A walking robot's foot is a soft sole that needs something stiff inside it. Datum: the ankle axis, at the foot's middle plane; x forward, depths measured downward.
- Ankle plate: 5 mm metal, upright, its face 10 mm from the middle plane, reaching forward to x 45. It has three 6 mm holes at x −15, 10 and 35, all 61 mm down. The same spine serves left and right feet, so the plate may lie on either side.
- Sole: from x −46 to 102, 36 mm wide, the ground 78 mm down. Keep at least 8 mm from the spine down to the ground and 4 mm at each end.
- Ankle drive: a drum of 50 mm radius round the ankle axis, which turns right above the spine. Keep 2 mm clear of it.
- Loads: 811 N up under the ankle on landing; 345 N up at the toe end, from 33.5 Nm of ankle torque.
- The joint to the plate must stay tight over years of blows.
- Four a year.

The spine is a bar 20 mm wide, so it meets the ankle plate on either side. It runs from x −41 to 97 and from 53 to 69 mm down, which leaves 5 mm at the ends, 9 down to the ground and 3 up to the drum.

The toe load bends it most at the front bolt: 345 N × 62 mm = 21 Nm. With the bolt hole counted as empty, the 16 mm deep section sees about 31 MPa, against 48 for PA12. At the plate's front edge, where it stops helping, a fin 8 mm thick rises to 37 mm below the ankle and doubles the depth. Its tip, 45 mm forward, is 58 mm from the ankle axis and so clears the drum by 8.

Bolts that clamp nylon go slack as it creeps. The three holes are therefore 8.2 mm, with 12.4 mm recesses on both faces, for bonded metal bushes and heavy washers: the clamping runs through metal. It is printed in powder on its side, so the layers run from heel to toe.

CAD program (CadQuery, mm):

```python
"""Foot spine. Stiffens the sole from heel to toe; drawn about the foot's middle plane, with y down from the ankle axis."""

import cadquery as cq

BUSH_D, BUSH_HEAD, BOND = 8, 12, 0.1  # metal bushes that take a bolt's pull through nylon: body, head, and the epoxy round them
FOOT_BOLTS = [(x, 61) for x in (-15, 10, 35)]
FOOT_BUSH_HEAD = 1.5
HEEL = -46
TOE = 102
SPINE_W, SPINE_X, SPINE_Y = 20, (HEEL + 5, TOE - 5), (53, 69)

FOOT_BUSH_LEN = SPINE_W - 2 * FOOT_BUSH_HEAD

part = (
    cq.Workplane("XZ", origin=(0, SPINE_Y[1], 0))
    .center(sum(SPINE_X) / 2, 0)
    .slot2D(SPINE_X[1] - SPINE_X[0], SPINE_W)
    .extrude(SPINE_Y[1] - SPINE_Y[0])
    .faces("<Y")
    .edges()
    .fillet(1.5)
)
rib = (
    cq.Workplane("XY")
    .polyline([(30, SPINE_Y[0] + 1), (45, 37), (84, SPINE_Y[0] + 1)])
    .close()
    .extrude(4, both=True)
)
part = part.union(rib)

bores = (
    cq.Workplane("XY")
    .pushPoints(FOOT_BOLTS)
    .circle(BUSH_D / 2 + BOND)
    .extrude(SPINE_W / 2, both=True)
)
part = part.cut(bores)
for z in (-SPINE_W / 2, FOOT_BUSH_LEN / 2):
    heads = (
        cq.Workplane("XY", origin=(0, 0, z))
        .pushPoints(FOOT_BOLTS)
        .circle(BUSH_HEAD / 2 + 2 * BOND)
        .extrude(FOOT_BUSH_HEAD)
    )
    part = part.cut(heads)

result = part
```
